The batteries of a lifting drone lie on a tray hung under its hub. Design the tray; 200 a year.

- Datum: tray centre, nose toward −y.
- Load: two packs as one block 110 mm wide and 200 mm long, 7.5 kg, in a 3 g landing. Narrower packs, up to 80 mm, are also used.
- Straps are 25 mm wide and go round the packs across the tray.
- It hangs from pillars by pairs of M2.5 screws 7 mm apart: along y at (±83, 0) and (±83, ±82), along x at (±40, 116).
- Posts for a payload tray hang below it from like pairs along y at (±83, ±55); each pulls down with up to 110 N in that landing.
- Pillars and posts are 12 mm wide and 6 mm thick.
- The packs' cases are soft and must not meet sharp metal.

Soft packs and a flat load suit a plain insulating sheet, so the tray is routed from 2 mm FR4 glass-epoxy. The edges of its slots are sanded smooth, as cut glass fibres would chafe the straps and the packs. At 174 x 240 mm it just covers the pillars, with 4 mm from screw centres to the edge.

Fourteen slots of 30 x 6 mm take the straps. Eight lie 65 mm from the middle and leave 124 mm between them for the wide block; six lie at 47 mm and leave 88 mm for narrow packs. Their rows are staggered, so no line across the tray loses both sets.

In a 3 g landing the packs press with 221 N. Under the block's 110 mm width, with the pillar rows 166 mm apart, that gives about 39 MPa at the weakest line, through the three inner slots. Each post's 110 N bends the 19 mm edge beside an outer slot: 110 x 27 / 82 x 42 / 12.7 = 120 MPa. Half the packs' load, 0.55 N/mm along the same edge, adds 0.55 x 42 x 40 / 2 / 12.7 = 36 MPa. Phenolic laminate breaks at about 100 to 135 MPa, so at 156 MPa it would be too weak for that landing. FR4 insulates as well and bears about 340 MPa, over twice what the edge sees. It brings the tray to about 145 g, some 35 g more than phenolic laminate; the tray must still be load-tested.

The model, in FreeCAD:

```python
"""Upper tray."""

import FreeCAD as App
import Part
from FreeCAD import Vector
from math import cos, radians, sin

PLATE_T = 2  # FR4 glass-epoxy; phenolic laminate would break beside the outer slots
M25, M3, M4 = 2.5, 3, 4
CLEAR = {M25: 2.7, M3: 3.2, M4: 4.3}
BAY_W = 160
BAY_L = 240
BAR_T = 6
BAR_SCREWS = 7
PILLAR_X, PILLAR_PITCH, REAR_PILLAR_AT = (BAY_W + BAR_T) / 2, 82, (40, 116)
POST_Y = 55
UPPER_TRAY_W = 174
STRAP_SLOT, STRAP_PITCH, STRAP_ROWS = (30, 6), 60, [(65, 4), (47, 3)]


def turned(point, angle):
    c, s = cos(radians(angle)), sin(radians(angle))
    return (point[0] * c - point[1] * s, point[0] * s + point[1] * c)


def quartered(x, y):
    return [(x, y), (-x, y), (-x, -y), (x, -y)]


def screw_pairs(bars):
    return [(x + dx, y + dy) for x, y, a in bars for dx, dy in (turned((side * BAR_SCREWS / 2, 0), a) for side in (1, -1))]


def strap_slot(x, y):
    length, width = STRAP_SLOT
    r = width / 2
    h = length / 2 - r
    a, b = Vector(x + r, y - h, 0), Vector(x + r, y + h, 0)
    c, d = Vector(x - r, y + h, 0), Vector(x - r, y - h, 0)
    outline = Part.Wire([
        Part.LineSegment(a, b).toShape(),
        Part.Arc(b, Vector(x, y + h + r, 0), c).toShape(),
        Part.LineSegment(c, d).toShape(),
        Part.Arc(d, Vector(x, y - h - r, 0), a).toShape(),
    ])
    return Part.Face(outline).extrude(Vector(0, 0, PLATE_T))


PILLARS = [(side * PILLAR_X, k * PILLAR_PITCH, 90) for side in (1, -1) for k in (-1, 0, 1)]
PILLARS += [(side * REAR_PILLAR_AT[0], REAR_PILLAR_AT[1], 0) for side in (1, -1)]
POSTS = [(x, y, 90) for x, y in quartered(PILLAR_X, POST_Y)]
PILLAR_HOLES, POST_HOLES = screw_pairs(PILLARS), screw_pairs(POSTS)

tray = Part.makeBox(UPPER_TRAY_W, BAY_L, PLATE_T, Vector(-UPPER_TRAY_W / 2, -BAY_L / 2, 0))
tray = tray.makeFillet(1, [e for e in tray.Edges if e.BoundBox.ZLength > PLATE_T / 2])

cutters = []
for x, count in STRAP_ROWS:
    for side in (1, -1):
        for k in range(count):
            cutters.append(strap_slot(side * x, (k - (count - 1) / 2) * STRAP_PITCH))
for x, y in PILLAR_HOLES + POST_HOLES:
    cutters.append(Part.makeCylinder(CLEAR[M25] / 2, PLATE_T + 2, Vector(x, y, -1)))

result = tray.cut(cutters)
Part.show(result)
```
